Body of a floating mop module for a floor robot, 4,000 a year. It carries everything round a wet roller, 48 across and 390 long. Datum: the middle of the roller's axis; x right, y forward, z up.

- Guide posts, 8 mm, tapped M3 below: x = ±168, y = -34.
- Lift: a 6 mm shoulder screw at y = -33.5, in a spring 11.4 across and 22.5 long whose top is at z = 47. The hood floats up by 7 from there. The lift's 12 mm rod comes down on to the spring through a 15 mm hole in the tunnel's roof.
- Wringer rod, 10 mm, tapped M3 at its left end: y = -20.6, z = 14.9.
- Spray tube, 6 mm: y = 9, z = 27.
- Gear case on the left face, x = -200: screws at y = ±17.5, z = 27.
- Roller holder on the right face, x = 200; the roller's flange there is 40 across. The holder's latch finger reaches in at y = 20 to 22, z = 14 to 22.
- A removable trough hangs behind the roller, by a snap tongue at each end: y = -37.5 to -30.5, z = 21 to 27.5.
- Suction tube that empties the trough, 6 mm, pressed in from above: x = 140, y = -32.

The tunnel runs from y = -47 to 31, with its roof at z = 47; the hood rises by up to 13. Floor force is 24 N, roller torque up to 1.5 N m. Always wet.

Permanent wet and a 400 mm span between bearings rule out nylon, which swells. Glass-filled PBT stays true and moulds well. The hood is an open box, 400 by 71 by 33.5, with 2.5 walls. Raised by 13, its flat top ends 0.5 under the roof.

That leaves no height for a spring on top, so it stands in a well 9 deep. A hollow stub in the well centres it. The stub is 15.5 tall, the spring's 22.5 less the float of 7, and so is the upper stop too. It stands 6.5 above the hood's top; with the hood fully raised it goes 6 past the roof's underside, through the lift's hole.

The posts sit in ribbed sockets 13 deep, with screws from below. Both end faces have flat, undrafted seats for gear case and holder. On the right an arch of 41.2 clears the roller's flange. The wringer's seat breaks into that arch, but only by 7, so the 10 mm rod can't escape. Saddles near both ends back the rod against the pile.

A window in each end takes the trough's snap tongues. Slides form the ends with all these holes.

The part in FreeCAD (millimetres):

```python
"""Mop hood. The origin lies on the robot's floor line; the brief's datum, the middle of the roller's axis, is at y = -113, z = 30."""

import FreeCAD as App
import Part
from FreeCAD import Vector
from math import cos, degrees, radians, sin, tan

SIDES = (1, -1)  # right, left
THIN = 2.5
DRAFT = 1
PILOT = 2.3
CLEAR = 3.4
CRUSH, BOND = 0.24, 0.15  # on the diameter: interference of the crush ribs in a moulded seat, play of a bonded one
ROLLER = (-113, 30)
ROLLER_R = 24
HOOD, HOOD_TOP = (-200, 200, -156, -85), 63.5
MOP_FLOAT = 7
LIFT_Y = -146.5
MOP_SPRING_Z = 54.5
MOP_SPRING = dict(wire=0.9, outer=11.4, active_coils=6, free_length=30, fitted_length=22.5, ends="closed")  # with the mop's weight, 24 N on the floor
GUIDE = (168, -147)
GUIDE_D = 8
GUIDE_FOOT = HOOD_TOP - 13
MOP_CASE_SCREWS = [(27, 17.5), (27, -17.5)]
WRINGER_D = 10
SPRAY = (-104, 57)
SPRAY_D = 6
WRINGER_PRESS, WRINGER_ANGLE, WRINGER_THROAT = 3.6, 144, 7  # it presses deeper into the pile than the floor does
STRAINER_D = 6
TROUGH_Z = (27, 37)
TROUGH_TONGUE = (-150.5, -143.5, 51, 57.5)
PICKUP = (140, -145)
ARCH_R, HOLDER_FINGER = 20.6, (20, 22, 14, 22)  # the finger ahead of the roller's axis and over it


def polar(r, angle, about=(0, 0)):
    return about[0] + r * cos(radians(angle)), about[1] + r * sin(radians(angle))


def both(points):
    """Right-hand points and their twins on the left."""
    return [(side * x, *rest) for side in SIDES for x, *rest in points]


def rect(x0, x1, y0, y1, z, r=0, grow=0):
    """A horizontal rectangular wire at height z, with corners of radius r."""
    x0, x1, y0, y1 = x0 - grow, x1 + grow, y0 - grow, y1 + grow
    if not r:
        return Part.makePolygon([Vector(x0, y0, z), Vector(x1, y0, z), Vector(x1, y1, z), Vector(x0, y1, z), Vector(x0, y0, z)])
    r += grow
    centres = [(x1 - r, y1 - r), (x0 + r, y1 - r), (x0 + r, y0 + r), (x1 - r, y0 + r)]
    arcs = [Part.makeCircle(r, Vector(x, y, z), Vector(0, 0, 1), 90 * i, 90 * i + 90) for i, (x, y) in enumerate(centres)]
    edges = []
    for arc, following in zip(arcs, arcs[1:] + arcs[:1]):
        edges += [arc, Part.makeLine(arc.Vertexes[-1].Point, following.Vertexes[0].Point)]
    return Part.Wire(edges)


def block(x0, x1, y0, y1, start, end, draft, r=0, grow=0):
    """The rectangle at full size at start, drawn to end. Its sides lean in by draft, or out if that is negative."""
    lean = abs(end - start) * tan(radians(draft))
    return Part.makeLoft([rect(x0, x1, y0, y1, start, r, grow), rect(x0, x1, y0, y1, end, r, grow - lean)], True, True)


def peg(r, at, start, end, draft):
    """An upright round peg of radius r at start. Its side leans in by draft, or out if that is negative."""
    return Part.makeCone(r, r - (end - start) * tan(radians(draft)), end - start, Vector(at[0], at[1], start))


def box(x0, x1, y0, y1, z0, z1, grow=0):
    """A plain box, grown in y and z."""
    return Part.makeBox(abs(x1 - x0), y1 - y0 + 2 * grow, z1 - z0 + 2 * grow, Vector(min(x0, x1), y0 - grow, z0 - grow))


def holes(points, d, start, end, along="z"):
    """Cylinders at points in (x, y), or in (y, z) if they run along x."""
    if along == "x":
        return [Part.makeCylinder(d / 2, end - start, Vector(start, y, z), Vector(1, 0, 0)) for y, z in points]
    return [Part.makeCylinder(d / 2, end - start, Vector(x, y, start)) for x, y in points]


def crush_ribs(d, at, start, end):
    half = degrees(0.9 / d)
    ribs = []
    for a in range(0, 360, 60):
        corners = [polar(d / 2 + 0.1, a - half, at), polar((d - CRUSH) / 2, a, at), polar(d / 2 + 0.1, a + half, at), polar(d / 2 + 0.4, a, at)]
        points = [Vector(x, y, start) for x, y in corners]
        ribs.append(Part.Face(Part.makePolygon(points + points[:1])).extrude(Vector(0, 0, end - start)))
    return ribs


def ribbed(d, at, start, end):
    """A moulded seat for a pin or a bearing of diameter d."""
    return holes([at], d - 0.02, start, end)[0].cut(crush_ribs(d, at, start, end))


def hood_body(depth):
    return block(*HOOD, ROLLER[1], HOOD_TOP - depth, DRAFT, 4, -depth)


HOOD_CASE_SCREWS = [(ROLLER[0] + v, ROLLER[1] + u) for u, v in MOP_CASE_SCREWS]
HOOD_BOSS_L = 9
WRINGER = polar(ROLLER_R + WRINGER_D / 2 - WRINGER_PRESS, WRINGER_ANGLE, ROLLER)


def spring_well(grow):
    return peg(MOP_SPRING["outer"] / 2 + 0.6 + grow, (0, LIFT_Y), MOP_SPRING_Z - grow, HOOD_TOP - grow / 2, -DRAFT)


def case_boss(y, z, top, start, end, r=3.2):
    """A screw boss along x, round below and carried up to top."""
    a, b = Vector(start, y - r, z), Vector(start, y + r, z)
    arc = Part.Arc(a, Vector(start, y, z - r), b).toShape()
    sides = Part.makePolygon([b, Vector(start, y + r, top), Vector(start, y - r, top), a])
    return Part.Face(Part.Wire([arc] + sides.Edges)).extrude(Vector(end - start, 0, 0))


x0, x1, y0, y1 = HOOD
(roller_y, roller_z), (rod_y, rod_z), roof = ROLLER, WRINGER, HOOD_TOP - THIN

# they back the wringer against the roller
rollers = holes([WRINGER], WRINGER_D + 0.2, x0, x1, "x") + holes([ROLLER], 2 * (ROLLER_R + 0.8), x0, x1, "x")
saddles = [block(side * 188 - 1, side * 188 + 1, rod_y - 8, rod_y + 8, roof, rod_z, DRAFT).cut(rollers) for side in SIDES]

hood = hood_body(0)
# flat seats for the gear case and the roller's holder
hood = hood.fuse([box(side * x1, side * (x1 - 2), rod_y - 7.5, roller_y + 23.5, roller_z + 1, HOOD_TOP - 1) for side in SIDES]).removeSplitter()
hood = hood.cut(hood_body(THIN))
hood = hood.cut(holes([ROLLER], 18, x0 - 1, x0 + 5, "x") + holes([ROLLER], 2 * ARCH_R, x1 - 5, x1 + 0.5, "x"))

# inside
hood = hood.fuse([peg(6.5, p, GUIDE_FOOT - THIN, roof, -DRAFT) for p in both([GUIDE])]).removeSplitter()
hood = hood.cut([ribbed(GUIDE_D, p, GUIDE_FOOT, HOOD_TOP) for p in both([GUIDE])])
hood = hood.cut(holes(both([GUIDE]), CLEAR, GUIDE_FOOT - THIN, GUIDE_FOOT))
hood = hood.fuse(peg(5.25, PICKUP, HOOD_TOP - 10, roof, -DRAFT)).removeSplitter()
hood = hood.cut(ribbed(STRAINER_D, PICKUP, HOOD_TOP - 10, HOOD_TOP))
hood = hood.fuse([spring_well(THIN)] + saddles).removeSplitter()
hood = hood.cut(spring_well(0))
# it centres the spring, and is the float's upper stop
hood = hood.fuse(peg(4.6, (0, LIFT_Y), MOP_SPRING_Z, MOP_SPRING_Z + MOP_SPRING["fitted_length"] - MOP_FLOAT, 0.5)).removeSplitter()
hood = hood.cut(holes([(0, LIFT_Y)], 6.4, MOP_SPRING_Z - THIN, HOOD_TOP + 10))
# the trough's upper stops
hood = hood.fuse([block(x - 0.8, x + 0.8, y0 + 2, y0 + 6, TROUGH_Z[1] + 0.1, roof, -0.5) for x, in both([(60,), (180,)])]).removeSplitter()
hood = hood.fuse([case_boss(y, z, roof + 1, x0 + 2, x0 + HOOD_BOSS_L) for y, z in HOOD_CASE_SCREWS]).removeSplitter()
hood = hood.cut(holes(HOOD_CASE_SCREWS, PILOT, x0, x0 + HOOD_BOSS_L - 1, "x"))
hood = hood.cut(holes([WRINGER], CLEAR, x0, x0 + 4, "x"))
hood = hood.cut(holes([WRINGER], WRINGER_D + 0.2, x1 - 4, x1, "x"))
throat = box(x1 - 4, x1, roller_y, roller_y + ROLLER_R, roller_z - WRINGER_THROAT / 2, roller_z + WRINGER_THROAT / 2)
throat = throat.rotated(Vector(x1, roller_y, roller_z), Vector(1, 0, 0), WRINGER_ANGLE)
hood = hood.cut(throat)  # the wringer's seat opens into the arch by less than the rod's width
hood = hood.cut(holes([SPRAY], SPRAY_D + BOND, x0, x1, "x"))
hood = hood.cut([box(side * (x1 - 3), side * x1, *TROUGH_TONGUE, 0.2) for side in SIDES])
u0, u1, v0, v1 = HOLDER_FINGER
hood = hood.cut(box(x1 - 3, x1, roller_y + u0 - 1.6, roller_y + u1, roller_z + v0, roller_z + v1, 0.15))

result = hood.removeSplitter()
Part.show(result)
```
